Three servo motors on each robot have a removable end lid over the brake and resolver. The joint under it must keep out dust and oil mist.

Both faces are flat aluminium, and the lid is a stiff 6 mm plate. Its outline is a 170 mm square whose corners are cut off 46 mm along each side, with vertices rounded to 6 mm. From the motor's axis, the housing is open to 140 mm diameter. Eight M5 screws sit in pairs, 76 mm out toward each flat side and 35 mm either way along it. The lid should end up 0.8 mm from the housing. The motor runs warm and vibrates. That makes 1,800 gaskets a year for 600 robots.

With a stiff lid and screws no more than 70 mm apart, the gap stays even, so a thin solid gasket will do. It also keeps its thickness better under vibration than foam would. NBR stands the oil mist.

The sheet is 1 mm thick and is squeezed to 0.8 mm, a fifth of its thickness. The outside follows the lid. The 140 mm opening follows the housing, so no rubber reaches in toward the resolver. At its narrowest the band is 15 mm wide. The 5.5 mm screw holes lie outside the sealing path, with nearly 11 mm of unbroken rubber between each hole and the opening.

The gasket is laser-cut flat from sheet.

The part in OpenSCAD (millimetres):

```openscad
// Motor gasket.

$fn = 96;

clear = 5.5;  // M5 clearance hole
gasket_t = 1;
motor_square = 174;
motor_corner = 46;
stator = round(0.86 * motor_square);  // Stator's outer diameter
opening = stator / 2 - 5;
eps = 0.01;

module motor_lid_screws() {
    a = motor_square / 2 - 11;
    b = motor_square / 2 - motor_corner - 6;
    for (k = [0:3], s = [-1, 1])
        rotate(90 * k) translate([a, s * b]) children();
}

module octagon(across, corner, r = 6) {
    a = across / 2;
    b = a - corner;
    offset(r) offset(delta = -r)
        polygon([
            [a, -b], [a, b], [b, a], [-b, a],
            [-a, b], [-a, -b], [-b, -a], [b, -a]
        ]);
}

// A lid with its screw holes and an opening: the gasket under the lid.
module cover_plate(t) {
    difference() {
        linear_extrude(t) octagon(motor_square - 4, motor_corner);
        translate([0, 0, -eps]) {
            motor_lid_screws() cylinder(d = clear, h = t + 2 * eps);
            cylinder(r = opening, h = t + 2 * eps, $fn = 360);
        }
    }
}

cover_plate(gasket_t);
```
